A 15 A DC plug needs a spring under its copper blade that presses up with 10 to 20 N while a mating blade pushes it down 0.4 mm, and that passes a 40 N pull on the wire from the blade's hook to a 5 mm wide dam in the plastic housing. Measured forward from the dam and up from the tunnel floor, two side grooves, 5.7 mm across overall, end at 4.5 mm, with their floors 0.1 mm down, their roofs 0.6 mm up and a 4.3 mm gap between the roofs; the tunnel ahead narrows to 4.1 mm, the blade bears at 14.7 mm, 1.2 mm up, and its hook, which snaps on from behind, has its rear face at 17.9 mm, down to 0.9 mm. Damp air reaches the spring at -20 to 40 °C, and 400,000 are needed a year.

One strip can be both spring and strut: it bends under the blade, and its end takes the hook's pull.

I stamp it from 0.6 mm stainless 301 in spring temper, which withstands the damp. The leaf is 3.8 mm wide, to run free in the tunnel. Over 10.2 mm its stiffness is 3 x 190,000 x 0.068 / 10.2³ = 37 N/mm, so 0.4 mm takes about 15 N. The root's own give lowers that; bending the leaf slightly higher than it sits adds preload. At 20 N the stress is 20 x 10.2 / 0.228 = 890 MPa, and soft stainless would stay bent.

The root widens to 5.6 mm, so 0.65 mm on each side lies under the groove roofs. At 3.8 mm it would lift out through the gap.

From there the leaf rises at 3.65° to the blade, then at 2.15°. It ends at 17.7 mm, just behind the hook, which overlaps its end by 0.4 mm.

The part in CadQuery (millimetres):

```python
"""Leaf spring. The dam is at y = 19.8, the tunnel floor at z = -2.2; forward is -Y."""

from math import cos, radians, sin

import cadquery as cq

TUNNEL_FLOOR = -2.2
STAKE_Y = 19.8
LEAF_W = 3.8
LEAF_T = 0.6
LEAF_R = 2.4
LEAF_ROOT_W = 5.6
LEAF_ROOT_L = 4.5
LEAF_LEGS = [(LEAF_ROOT_L + 0.3, -3.65), (9.7, 1.5), (2.95, 0)]
GROOVE_Y = STAKE_Y - LEAF_ROOT_L


def folded(start, legs, radius, thickness, width):
    """A strip that runs forward from start (y, z) through its legs."""
    (y, z), heading = start, 180
    stations = [(y, z, heading)]
    for length, turn in legs:
        y += length * cos(radians(heading))
        z += length * sin(radians(heading))
        stations.append((y, z, heading))
        if turn:
            chord = 2 * (radius + thickness / 2) * sin(radians(abs(turn) / 2))
            y += chord * cos(radians(heading + turn / 2))
            z += chord * sin(radians(heading + turn / 2))
            heading += turn
            stations.append((y, z, heading))

    def side(offset):
        """The stations moved square to their headings."""
        return [
            (y - offset * sin(radians(a)), z + offset * cos(radians(a)))
            for y, z, a in stations
        ]

    out, back = side(thickness / 2), side(-thickness / 2)[::-1]
    strip = cq.Workplane("YZ").moveTo(*out[0])
    for points in (out, back):
        if points is back:
            strip = strip.lineTo(*back[0])
        # straight legs and bends take turns
        for i, point in enumerate(points[1:]):
            if i % 2:
                strip = strip.tangentArcPoint(point, relative=False)
            else:
                strip = strip.lineTo(*point)
    return strip.close().extrude(width / 2, both=True)


root = cq.Workplane("XY", origin=(0, GROOVE_Y, TUNNEL_FLOOR)).box(
    LEAF_ROOT_W, LEAF_ROOT_L, LEAF_T, centered=(True, False, False)
)
leaf = folded(
    (STAKE_Y, TUNNEL_FLOOR + LEAF_T / 2), LEAF_LEGS, LEAF_R, LEAF_T, LEAF_W
).union(root)

result = leaf
```
